Under four of a drone's motors hangs a spray nozzle, and this part reaches down to it. Measure downward from the motor housing's underside. A metal socket there has an 18.1 mm bore from 16 to 58 mm, into which the part is bonded.

At the lower end a clamp closes on an 18 mm diameter over 7.5 mm. The nozzle's 14 mm stem stands 24 mm up inside, and its tip is 78 mm below the end. The tip should hang between 240 and 305 mm down: clear of the housing, yet off the ground. A 6 mm hose comes from the arm's side and must reach the top of the stem without a kink.

Nozzle and clamp weigh about 60 g, so 2 N at 3 g. Soaked in spray. 800 a year.

The hose has to end inside, on top of the nozzle's stem, so this is a tube. Stock phenolic laminate, 18 x 15 mm, fits the clamp and leaves room round the 14 mm stem. It stands the chemicals and bonds well; ground to 17.94 mm, it leaves a thin even film of glue in the 18.1 mm socket.

Sawn to 180 mm, it puts the tip at 16 + 180 + 78 = 274 mm, near the middle of the range. 42 mm of it sits in the socket.

The hose enters by a milled window in one side, 26 mm long and 8 mm wide with round ends. I place it as high as it will go, its top edge at the socket's mouth. That leaves 88 mm between the window and the stem for the hose to straighten. The window weakens the tube near its most bent place, but 2 N at the nozzle makes only about 2 MPa there.

The part in CadQuery (millimetres):

```python
"""Nozzle rod."""

import cadquery as cq

TUBE_PLAY = 0.06  # the tube is sold ground, so much under its nominal 18 mm


def ring(outside, bore, height):
    return cq.Workplane("XY").circle(outside / 2).circle(bore / 2).extrude(height)


def ground_tube(size, wall, length):
    return ring(size - TUBE_PLAY, size - TUBE_PLAY - 2 * wall, length)


ROD_D = 18
ROD_WALL = 1.5
ROD_LENGTH = 180
ROD_WINDOW = (125, 26, 8)  # the hose's way in: height above the lower end, length, width


def make_nozzle_rod():
    height, length, width = ROD_WINDOW
    window = (
        cq.Workplane("YZ")
        .center(0, height)
        .slot2D(length, width, 90)
        .extrude(-ROD_D)
    )
    return ground_tube(ROD_D, ROD_WALL, ROD_LENGTH).cut(window)


result = make_nozzle_rod()
```
